Two servos on one leg of a rolling camera arch pull it over, and this piece on the opposite leg must put back 80 N mm about the roll axis. It sits on the outer face of a 3 mm bracket, 105 mm from that axis, between two plates 38 mm apart, and two M3 screws reach it from the bracket's inner side, 12 mm either side of the tilt axis and level with it. The tilt pivot ends on that same axis with a 7 mm washer and a screw that must stay within reach of a driver; the bracket reaches from 22 mm below the axis to 19 mm above, the piece flies in dry air, and 200 a year are needed.

The further out the mass sits, the less of it is needed, but every extra millimetre of thickness widens the gimbal. Steel keeps it thin. A block 36 mm square and 8 mm thick weighs 75 g, with its centre 109 mm out: 0.075 × 9.81 × 109 = 80 N mm. In aluminium the same outline would have to be about 22 mm thick.

The 36 mm width leaves 1 mm to each plate. A 10 mm hole in the middle clears the pivot's washer and lets a driver through. The two M3 holes are tapped right through, 24 mm apart, so no nuts are needed on the outside.

The outline and bore are laser cut from S235 plate, the threads are drilled and tapped in a jig, and zinc plating keeps off rust.

CAD program (FreeCAD, mm):

```python
"""Balance weight."""

import FreeCAD as App
import Part
from FreeCAD import Vector

M3 = 3
WINDOW_R = 3
WEIGHT_SIDE, WEIGHT_T, WEIGHT_BORE, WEIGHT_PITCH = 36, 8, 10, 24  # on the far leg, it balances both servos about the roll axis
WEIGHT_HOLES = [(side * WEIGHT_PITCH / 2, 0) for side in (-1, 1)]

weight = Part.makeBox(WEIGHT_SIDE, WEIGHT_SIDE, WEIGHT_T, Vector(-WEIGHT_SIDE / 2, -WEIGHT_SIDE / 2, 0))
corners = [e for e in weight.Edges if e.BoundBox.ZLength > WEIGHT_T / 2]
weight = weight.makeFillet(WINDOW_R, corners)
weight = weight.cut(Part.makeCylinder(WEIGHT_BORE / 2, WEIGHT_T + 2, Vector(0, 0, -1)))  # the pivot's screw is reached through it
for x, y in WEIGHT_HOLES:
    weight = weight.cut(Part.makeCylinder(M3 / 2, WEIGHT_T + 2, Vector(x, y, -1)))

result = weight
Part.show(result)
```
